A robot arm stands on a welded frame with four uprights in a 500 mm square. Each upright has to meet the following. Heights are from the floor.

- It carries a 5 mm deck plate whose underside is at 895 mm.
- It ends at 98 mm on a threaded foot plug, 37 mm square, whose spigot will be made to fit the upright.
- Level rails of 40 mm square tube are welded to its flat sides.
- Load: at worst one upright takes the whole 900 N of frame, arm and payload.
- Staff clean round the lower end by hand; wash water must not stay inside.
- 160 a year.

Rails of 40 mm square tube ask for flat faces just as wide, so the upright is the same kind of tube, 40 x 2.5 mm in 304. It is sawn square to 797 mm, from the plug to the underside of the deck.

The load does not decide the size. 900 N on about 370 mm² is 2.4 MPa, and a 797 mm column of this section is far from buckling. The wall is chosen for sound welds and a stiff frame under a moving arm.

Wash water must find no way in, because it would stay inside. The deck only lies on the upright, and water can creep in under it. A seam that kept it out would have to follow the deck's edge and every rail under it, so the upright has a top of its own: a 2.5 mm plate, 34.7 mm square, let in flush, TIG welded all round and ground flat for the deck.

The plug is welded all round to the bottom, but it is threaded right through for the foot. Once the frame stands level, food-grade silicone seals the thread where the foot enters the plug, and also the hole of the small screw that locks the foot, which leads into the same thread. Whoever levels the frame again renews the silicone.
 The plug is 1.5 mm narrower on each side, which leaves the tube's lower edge exposed to a cleaner's hand. That edge is broken by 0.3 mm all round.

The part in build123d (millimetres):

```python
"""Pedestal leg."""

from math import cos, radians, sin
from build123d import *

EDGE_BREAK = 0.3  # on cut edges that a hand meets
TUBE, TUBE_WALL, TUBE_R = 40, 2.5, 3  # square tube of all frames
LEG_BOTTOM = 98
DECK_TOP = 900
DECK_T = 5
CAP_T = 2.5  # the plate that shuts the top end


def tube_section(side=TUBE, z=0.0):
    with BuildSketch(Plane.XY.offset(z)) as sketch:
        RectangleRounded(side, side, TUBE_R)
        RectangleRounded(side - 2 * TUBE_WALL, side - 2 * TUBE_WALL, TUBE_R - TUBE_WALL, mode=Mode.SUBTRACT)
    return sketch.sketch


def square_tube(z0, z1, start=0.0, end=0.0, side=TUBE):
    """Square tube along z, its ends mitred by these angles about y."""
    with BuildPart() as tube:
        extrude(tube_section(side, z0 - side), z1 - z0 + 2 * side)
        split(bisect_by=Plane((0, 0, z0), z_dir=(-sin(radians(start)), 0, cos(radians(start)))), keep=Keep.TOP)
        split(bisect_by=Plane((0, 0, z1), z_dir=(-sin(radians(end)), 0, cos(radians(end)))), keep=Keep.BOTTOM)
    return tube.part


with BuildPart() as leg:
    add(square_tube(LEG_BOTTOM, DECK_TOP - DECK_T))
    with BuildSketch(Plane.XY.offset(DECK_TOP - DECK_T)):
        RectangleRounded(TUBE - 2 * TUBE_WALL, TUBE - 2 * TUBE_WALL, TUBE_R - TUBE_WALL)
    extrude(amount=-CAP_T)  # cut 0.3 mm smaller than the bore, and drawn as the weld leaves it
    chamfer(leg.faces().sort_by(Axis.Z)[0].outer_wire().edges(), EDGE_BREAK)

result = leg.part
```
